Design the shaft that joins a bevel gear to the worm of a prosthetic finger's knuckle. Heights are from the worm's middle.

- Worm: 6 mm long, 3 mm bore with 0.3 mm chamfers; it must turn with the shaft.
- Two plain bushes, 3.03 mm bore, from 3.1 to 5.5 mm above and below. Their flanges take the worm's thrust.
- The bracket's underside is at -5.5 mm, and nothing may stand out below it.
- Bevel gear: from 8.2 to 10.3 mm up, 2.05 mm bore with a flat 0.775 mm from the axis.
- The shaft is pushed in from below, after the worm is in place and before the gear.
- Stall torque at the gear: 0.14 N m.
- Carrying load on the worm thread: 980 N along the axis, 3 mm off centre, and 460 N sideways.
- Greased, indoors and out. 1,200 a year.

Assembly from below means that the shaft can have no collar: it is 3 mm through both bushes and the worm, then 2 mm for the gear. It is 15.7 mm long and ends 0.1 mm inside the bracket.

The worm's end is the critical section. The bush there carries 460 / 2 + 980 × 3 / 8.55 = 574 N, about 1.6 mm from where the worm grips. On a 3 mm shaft that bends to about 340 MPa. Stainless 420, hardened to 50 HRC, takes this easily and gives a hard journal.

The blank is turned and its flat milled while soft; then it is hardened and ground. Over the middle 5.4 mm the diameter is 3.012 mm, a press fit in the worm that ends where its chamfers begin.

The flat lies 0.75 mm from the axis and ends at 8.2 mm, so its end also sets the gear's height. A 0.25 mm fillet eases the step from 2 mm to the journal.

The model, in FreeCAD:

```python
"""Worm shaft."""

import math
import FreeCAD as App
import Part
from FreeCAD import Vector

PIVOT_D = 3
END_PLAY = 0.1
WORM_SEAT_L = 5.4
WORM_PRESS = 0.012
BEVEL_TOE = 1.9
BEVEL_BACK = 4
SHAFT_D, SHAFT_FLAT, FLAT_L = 2, 0.75, 2.1
MOTOR_Z = 12.2
BRACKET_BOTTOM = -5.5

SHAFT_FOOT, SHAFT_SHOULDER, SHAFT_TOP = BRACKET_BOTTOM + END_PLAY, MOTOR_Z - BEVEL_BACK, MOTOR_Z - BEVEL_TOE

radius = 0.25
centre = Vector(SHAFT_D / 2 + radius, 0, SHAFT_SHOULDER - 0.3 + radius)
start = centre - Vector(radius, 0, 0)
middle = centre - Vector(radius, 0, radius) * math.sqrt(0.5)
end = centre - Vector(0, 0, radius)

upper = Part.makePolygon([
    Vector(0, 0, SHAFT_FOOT),
    Vector(0, 0, SHAFT_TOP),
    Vector(SHAFT_D / 2 - 0.2, 0, SHAFT_TOP),
    Vector(SHAFT_D / 2, 0, SHAFT_TOP - 0.2),
    start,
])
root = Part.Arc(start, middle, end).toShape()
lower = Part.makePolygon([
    end,
    Vector(PIVOT_D / 2 - 0.15, 0, SHAFT_SHOULDER - 0.3),
    Vector(PIVOT_D / 2, 0, SHAFT_SHOULDER - 0.7),
    Vector(PIVOT_D / 2, 0, SHAFT_FOOT),
    Vector(0, 0, SHAFT_FOOT),
])
profile = Part.Face(Part.Wire(upper.Edges + [root] + lower.Edges))

shaft = profile.revolve(Vector(0, 0, 0), Vector(0, 0, 1), 360)
seat = Part.makeCylinder((PIVOT_D + WORM_PRESS) / 2, WORM_SEAT_L, Vector(0, 0, -WORM_SEAT_L / 2))
shaft = shaft.fuse(seat).removeSplitter()
flat = Part.makeBox(3 - SHAFT_FLAT, 6, 5, Vector(SHAFT_FLAT, -3, SHAFT_TOP - FLAT_L))
shaft = shaft.cut(flat)

result = shaft
Part.show(result)
```
